Two jaws of an electric gripper slide in opposite directions, each on a toothed rack; one pinion between them drives both. The head guides the racks and ties motor, body and jaws together.

Datum: middle of the face on the gripper's body, outward positive; jaws move along x.
- Body: 34 mm bore, M4 threads at x = ±23.
- Motor in that bore: face at −2, 19.97 pilot 3 high, M3 threads at x = ±13. Its pinion, 17.6 across, reaches to 13.6.
- Racks: 66 long, 15.5 wide, from 6.05 to 13.95, centred at y = ±15. From each a 6.9 mm stem goes out to 20.2, where the finger carriers slide.
- Each rack's end stop is a groove for a 3 mm pin, on the motor's side, at (6, −19.5) and (−6, 19.5).
- Stroke 46 mm a jaw. Grip force 140 N, as far out as 82.
- 200 a year, among chips and oil mist.

Gripping 82 mm out tries to tip each rack in its guide: 140 N × 72 mm = 10 N m. The guide must therefore be long and hold the rack from above and below.

A block of 6061, 100 × 52 × 20 mm when finished and 22 mm over its boss, is milled from both faces. Two T-slots run its full length, 16 wide and 8 high, with a 7 mm throat for the stems and 6 mm of metal above and below. At full stroke 57.5 mm of a rack are still inside, and the tipping load on the lips is about 10 000 / 38 = 260 N.

A 20 mm bore from the motor's side takes the motor's pilot and the pinion, and opens into both slots. It stops 6 mm short of the outer face, which covers the gear. A 33.97 boss, 2 high, centres the head in the body. All four screws enter countersunk from the outer face, under the moving carriers. Reamed holes take the stop pins, and each side has five M2.5 threads.

The part in CadQuery (millimetres):

```python
"""Gripper head. The brief's datum is at z = 112, and z runs outward; the gripper hangs, so "up" is -z."""

import cadquery as cq

PITCH = {2.5: 0.45, 3: 0.5, 4: 0.7, 5: 0.8, 6: 1, 8: 1.25, 10: 1.5, 16: 2}
TAP_DRILL = {2.5: 2.05, 3: 2.5, 4: 3.3, 5: 4.2, 6: 5, 8: 6.8, 10: 8.5, 16: 14}
CLEARANCE = {2.5: 2.9, 3: 3.4, 4: 4.5, 5: 5.5, 6: 6.6, 8: 9, 10: 11}
SUNK_HEAD = 2.24  # ISO 10642 head, in thread diameters
sunk_below = 0.1  # a countersunk head lies this far under a flat face
slip = 0.03  # play of a located or bonded fit, off the shaft
pin_fit = 0.02
grip_bore = 34
head_z, head_l, head_w, head_t, head_r, head_edge, head_boss, head_screw_x, motor_screw_x = 112, 100, 52, 20, 4, 1, 2, 23, 13
slot_y = 15
slot_w = 16
slot_z = 118
slot_h = 8
stem_w = 7
motor_pilot = 20
stop_x, stop_y = 6, 19.5  # each rack's stop pin stands between two of the head's side holes


def tapped(at, size, thread):
    """A cutter for a blind tapped hole that runs along +y."""
    r, depth = TAP_DRILL[size] / 2, thread + 3 * PITCH[size]
    return (
        cq.Workplane("XY", origin=at)
        .polyline([(0, -0.6), (size / 2, -0.6), (size / 2, thread), (r, thread), (r, depth), (0, depth + 0.6 * r)])
        .close()
        .revolve(360, (0, 0), (0, 1))
    )


def sunk(body, x, size):
    """A pair of countersunk screw holes from the head's under face."""
    return (
        body.copyWorkplane(cq.Workplane("XY", origin=(0, 0, head_z + head_t)))
        .pushPoints([(-x, 0), (x, 0)])
        .cskHole(CLEARANCE[size], SUNK_HEAD * size + 2 * sunk_below, 90)
    )


head = (
    cq.Workplane("XY", origin=(0, 0, head_z))
    .box(head_l, head_w, head_t, centered=(True, True, False))
    .edges("|Z")
    .fillet(head_r)
    .faces("|Z")
    .edges()
    .chamfer(head_edge)
)
boss = cq.Workplane("XY", origin=(0, 0, head_z)).circle((grip_bore - slip) / 2).extrude(-head_boss)
pilot = cq.Workplane("XY", origin=(0, 0, slot_z + slot_h)).circle(motor_pilot / 2).extrude(-head_t)
head = head.union(boss).cut(pilot)

slots = cq.Workplane("XY", origin=(0, 0, slot_z)).pushPoints([(0, slot_y), (0, -slot_y)])
head = head.cut(slots.rect(head_l, slot_w).extrude(slot_h))
head = head.cut(slots.rect(head_l, stem_w).extrude(head_t))

head = sunk(head, head_screw_x, 4)
head = sunk(head, motor_screw_x, 3)

stop_holes = (
    cq.Workplane("XY", origin=(0, 0, head_z))
    .pushPoints([(stop_x, -stop_y), (-stop_x, stop_y)])
    .circle((3 - pin_fit) / 2)
    .extrude(slot_z - head_z)
)
head = head.cut(stop_holes)

for x in range(-40, 41, 20):
    side_hole = tapped((x, -head_w / 2, head_z + 3.3), 2.5, 2.5)
    head = head.cut(side_hole).cut(side_hole.rotate((0, 0, 0), (0, 0, 1), 180))

result = head
```
